The outer skin of a rolling cat toy gives grip on hard floors and keeps hair out of the housing. Datum: ball centre, x along the axle, z up.

- Housing: a 46.6 mm sphere with flat ends at x = ±17.3 mm. A groove, 3 mm wide and 0.7 mm deep, runs along its underside. Two moulding gates at the split on the +y side leave stubs, 2.5 mm wide, 2 mm high together and up to 0.5 mm proud.
- End caps: brims 28 mm across and 1 mm thick on the flat ends, discs 25.8 mm across. The skin must hold the caps.
- USB-C socket: centred on x = −12.6, its 8.34 × 2.56 mm mouth at z = 17.6, long side along y. It must be covered, yet take plug bodies of 12.5 × 6.5 mm. The housing is open round it from x = −15.7 to −9.2, 13 mm wide; from there to the −x end a fingernail notch, 6 mm wide, is cut down to z = 15.1.
- The power button lies 29 degrees from the top toward +x, and must be marked and pressed through the skin.
- Around the tread, a frame passes 26.3 mm from the centre at its nearest.
- 200,000 a year.

One piece has to go over a 46.6 mm housing and close round 26 mm openings. That is a stretch of 79 %, which silicone takes, and it grips hard floors. It is pressed round a loose core and stretched off it.

The inside is 0.2 mm under the housing's radius, so the skin sits tight. The wall is 1.5 mm, with a 0.4 mm tread of four zigzag ribs and two rows of blocks. Over the tread it measures 50 mm as moulded and about 50.4 mm once drawn on, which leaves at least 1 mm to the frame. The lips of the openings press on the cap brims.

A rib along the bottom fits the groove and stops the skin from creeping round, so port and button stay in place. A small pocket clears the gate stubs.

Over the port a 13 mm wide flap is slit free on three sides. Its stopper is 0.3 mm larger than the socket's mouth and holds it shut, and a notch at the tip admits a fingernail. It admits hair too: under the tip a gap 6 mm wide and over 1 mm high leads into the housing, so the skin as drawn does not keep hair out there. A rib under the flap, 5.8 mm wide, from x = −15.6 to −14.6 and down to the floor of the housing's notch, must be added to close the gap; the tip still overhangs it by 0.9 mm for the nail. A 10 mm ring with a power symbol marks the button.

The part in CadQuery (millimetres):

```python
"""Tread skin."""

import math
import cadquery as cq

BALL_R = 25.0  # over the tread
DRAFT = 0.75
SLOPE = math.tan(math.radians(DRAFT))
TREAD_H = 0.4
SKIN_R = BALL_R - TREAD_H
SKIN_SIDE = 19.4  # half the width of the ball
SKIN_SHOULDER, SKIN_LIP = 3.0, 0.6  # edge radii
OPENING_R = 13.0
SKIN_GRIP = 0.2  # the skin is drawn tight on the shell
PITCHES = 24
RIB_X = (2.9, 7.4)  # the zigzag ribs, to each side of the equator
RIB_SWING, RIB_W, RIB_TIP, RIB_PHASE = 1.25, 1.6, 0.45, 4.5
BLOCK_LAT = 36
BLOCK = [(-3.8, 2.3), (-3.9, -0.1), (-0.4, -1.9), (0.0, -0.9), (3.8, -1.9), (3.7, 0.2), (0.7, 0.3)]  # lightning block
PLAIN_BLOCKS = (PITCHES - 1, 0, 1)  # left out over the charging port
BUTTON_LAT = 29
RING_R, SYMBOL_R, SYMBOL_LINE, SYMBOL_GAP = 5.0, 3.3, 0.8, 2.4
MARK_LON, MARK_LATS, MARK_L, MARK_W, MARK_LINE = 10, (32, 37.5), 3.4, 1.9, 0.5
FLAP_SLIT, FLAP_HINGE_X, STOPPER_DEPTH, STOPPER_SQUEEZE = 0.4, -8.0, 0.8, 0.3
NAIL_W, NAIL_Z = 6.0, 15.1  # a notch in skin and shell lets a fingernail under the flap's tip
KEEL_W, KEEL_H = 3.0, 0.7  # a rib inside the skin lies in a groove of the lower shell
GATE_W, GATE_H, VESTIGE, GATE_PLAY = 2.5, 1.0, 0.5, 0.4  # a pocket inside the skin takes what is left of the shells' gates
SHELL_R, SHELL_WALL = 23.3, 1.7
ROOM_R = SHELL_R - SHELL_WALL
END_OUT = 17.3
KEEL_BLEND = 0.6
PORT_X, PORT_W = (-15.7, -9.2), 13.0  # takes a USB-C plug body of 12.5 x 6.5
BRIM_R = 14.0
BRIM_T = 1.0
BRIM_GRIP = 0.1
BOARD_Z, BOARD_T = 10.1, 1.0
BOARD_TOP = BOARD_Z + BOARD_T
USB_X = -12.6
USB_MOUTH = (8.34, 2.56)
USB_H = 6.5


def on_ball(latitude, longitude, radius):
    """The tangent plane of the ball; its x runs toward the ball's +x end."""
    return cq.Plane(
        cq.Location((0, 0, 0), (1, 0, 0), longitude)
        * cq.Location((0, 0, 0), (0, 1, 0), latitude)
        * cq.Location((0, 0, radius))
    )


def around(body, angles):
    """Copies of a body, turned about the ball's axis."""
    copies = [body.rotate((0, 0, 0), (1, 0, 0), angle).val() for angle in angles]
    return cq.Workplane("XY").newObject(copies).combine()


def ball(radius):
    """A ball with its poles on the x axis."""
    return cq.Workplane("XY").sphere(radius).rotate((0, 0, 0), (0, 1, 0), 90)


def barrel(radius, half_width):
    """A ball with two drafted flat ends, like the housing that the skin is drawn over."""
    top = half_width - BALL_R * SLOPE
    ends = (
        cq.Workplane("XZ", origin=(0, BALL_R, 0))
        .polyline([(half_width, 0), (top, BALL_R), (-top, BALL_R), (-half_width, 0), (-top, -BALL_R), (top, -BALL_R)])
        .close()
        .extrude(2 * BALL_R)
    )
    return ball(radius).intersect(ends)


def rib_pitch():
    """One pitch of the four zigzag ribs."""
    half = math.radians(180 / PITCHES)
    ribs = cq.Workplane("XY", origin=(0, 0, SKIN_R - 4))
    for x in RIB_X:
        reach = math.sqrt(BALL_R**2 - x**2) * math.sin(half)
        lean, crest, foot = 2 * RIB_SWING / reach, x + RIB_SWING + RIB_W / 2, x - RIB_SWING - RIB_W / 2
        side = [(crest - lean * RIB_TIP, RIB_TIP), (crest - lean * (reach + RIB_TIP), reach + RIB_TIP),
                (foot + lean * RIB_TIP, reach + RIB_TIP), (foot + lean * RIB_TIP, reach - RIB_TIP)]
        outline = [*side, (crest - RIB_W, 0), *[(u, -v) for u, v in reversed(side)]]
        ribs = ribs.polyline(outline).close().polyline([(-u, v) for u, v in outline]).close()
    far = 2 * BALL_R
    wedge = (
        cq.Workplane("YZ", origin=(-BALL_R, 0, 0))
        .polyline([(0, 0), (far * math.tan(half), far), (-far * math.tan(half), far)])
        .close()
        .extrude(2 * BALL_R)
    )
    return ribs.extrude(5).intersect(wedge)


def tread():
    """Ribs, lightning blocks, power symbol and port mark, standing proud of the ball."""
    step = 360 / PITCHES
    ribs = around(rib_pitch(), [RIB_PHASE + k * step for k in range(PITCHES)])
    block = cq.Workplane(on_ball(BLOCK_LAT, 0, SHELL_R)).polyline(BLOCK).close().extrude(3)
    blocks = around(block, [k * step for k in range(PITCHES)])
    port_block = (
        cq.Workplane(on_ball(-BLOCK_LAT, 0, SHELL_R))
        .polyline([(-u, v) for u, v in BLOCK])
        .close()
        .extrude(3)
    )
    port_blocks = around(port_block, [k * step for k in range(PITCHES) if k not in PLAIN_BLOCKS])

    button = on_ball(BUTTON_LAT, 0, SKIN_R - 4)
    clearing = cq.Workplane(button).circle(RING_R - SYMBOL_LINE / 2).extrude(8, both=True)
    gap = cq.Workplane(button).center(-RING_R / 2, 0).rect(RING_R, SYMBOL_GAP).extrude(5)
    bar = (
        cq.Workplane(button)
        .center(-SYMBOL_R / 2 + SYMBOL_LINE / 2, 0)
        .slot2D(SYMBOL_R + SYMBOL_LINE, SYMBOL_LINE)
        .extrude(5)
    )
    symbol = cq.Workplane(button).circle(SYMBOL_R).circle(SYMBOL_R - SYMBOL_LINE).extrude(5).cut(gap).union(bar)
    ring = cq.Workplane(button).circle(RING_R).circle(RING_R - SYMBOL_LINE).extrude(5)

    mark_line = cq.Workplane(on_ball(-MARK_LATS[0], MARK_LON, SHELL_R)).slot2D(MARK_L, MARK_LINE, 90).extrude(3)
    mark_socket = (
        cq.Workplane(on_ball(-MARK_LATS[1], MARK_LON, SHELL_R))
        .slot2D(MARK_L, MARK_W, 90)
        .slot2D(MARK_L - 2 * MARK_LINE, MARK_W - 2 * MARK_LINE, 90)
        .extrude(3)
    )
    return (
        ribs.union(blocks)
        .union(port_blocks)
        .cut(clearing)
        .union(symbol)
        .union(ring)
        .union(mark_line)
        .union(mark_socket)
        .intersect(ball(BALL_R))
    )


def keel(width):
    """The strip along the bottom meridian by which the skin is clocked on the shell."""
    bottom = cq.Workplane("XY", origin=(0, 0, -BRIM_R)).rect(2 * BALL_R, 2 * BALL_R).extrude(-BALL_R)
    return (
        cq.Workplane("XZ", origin=(0, width / 2, 0))
        .circle(BALL_R)
        .circle(SHELL_R - KEEL_H)
        .extrude(width)
        .intersect(bottom)
        .edges("%CIRCLE")
        .edges(cq.selectors.RadiusNthSelector(0))
        .fillet(KEEL_BLEND)
    )


def nail_notch(end):
    """The way in for a fingernail, from the left side of the ball to x = end."""
    return (
        cq.Workplane("YZ", origin=(end, 0, NAIL_Z + NAIL_W / 2))
        .rect(NAIL_W, NAIL_W)
        .extrude(-SKIN_SIDE - end)
        .edges("|X")
        .fillet(0.5)
    )


def flap_cut():
    """The slit round the port's flap, which is hinged toward the equator, and the notch at its tip."""
    tip = PORT_X[0] - 2 * FLAP_SLIT
    inner, outer = PORT_W / 2, PORT_W / 2 + FLAP_SLIT
    return (
        cq.Workplane("XY", origin=(0, 0, OPENING_R))
        .polyline([
            (FLAP_HINGE_X, outer), (tip - FLAP_SLIT, outer), (tip - FLAP_SLIT, -outer), (FLAP_HINGE_X, -outer),
            (FLAP_HINGE_X, -inner), (tip, -inner), (tip, inner), (FLAP_HINGE_X, inner),
        ])
        .close()
        .extrude(BALL_R)
        .union(nail_notch(tip))
    )


def gate_pocket():
    """The room over the gates of both shells, which lie side by side at the split."""
    return (
        cq.Workplane("XZ", origin=(0, ROOM_R, 0))
        .rect(GATE_W + 2 * GATE_PLAY, 2 * (GATE_H + GATE_PLAY))
        .extrude(-SHELL_WALL - VESTIGE)
        .edges("|Y")
        .fillet(GATE_PLAY)
    )


def skin_room():
    """What the skin is moulded round: shell, gates and brims, less the keel and the stopper that holds the flap shut in the USB-C socket."""
    brims = (
        cq.Workplane("XY")
        .cylinder(2 * (END_OUT + BRIM_T - BRIM_GRIP), BRIM_R)
        .rotate((0, 0, 0), (0, 1, 0), 90)
    )
    stopper = (
        cq.Workplane("XY", origin=(USB_X, 0, BOARD_TOP + USB_H - STOPPER_DEPTH))
        .slot2D(USB_MOUTH[0] + STOPPER_SQUEEZE, USB_MOUTH[1] + STOPPER_SQUEEZE, 90)
        .extrude(USB_H)
    )
    return (
        barrel(SHELL_R - SKIN_GRIP, END_OUT)
        .union(gate_pocket())
        .union(brims)
        .cut(keel(KEEL_W))
        .cut(stopper)
    )


# the shoulder's arc runs from the flat side, at shoulder_y, to the ball, at (crown_x, crown_y)
shoulder_x = SKIN_SIDE - SKIN_SHOULDER
shoulder_y = math.sqrt((SKIN_R - SKIN_SHOULDER)**2 - shoulder_x**2)
crown_x = shoulder_x * SKIN_R / (SKIN_R - SKIN_SHOULDER)
crown_y = shoulder_y * SKIN_R / (SKIN_R - SKIN_SHOULDER)

skin = (
    cq.Workplane("XY")
    .moveTo(-SKIN_SIDE + SKIN_LIP, OPENING_R)
    .lineTo(SKIN_SIDE - SKIN_LIP, OPENING_R)
    .tangentArcPoint((SKIN_SIDE, OPENING_R + SKIN_LIP), relative=False)
    .lineTo(SKIN_SIDE, shoulder_y)
    .tangentArcPoint((crown_x, crown_y), relative=False)
    .threePointArc((0, SKIN_R), (-crown_x, crown_y))
    .tangentArcPoint((-SKIN_SIDE, shoulder_y), relative=False)
    .lineTo(-SKIN_SIDE, OPENING_R + SKIN_LIP)
    .tangentArcPoint((-SKIN_SIDE + SKIN_LIP, OPENING_R), relative=False)
    .close()
    .revolve(360, (0, 0, 0), (1, 0, 0))
)

result = skin.union(tread()).cut(skin_room()).cut(flap_cut())
```
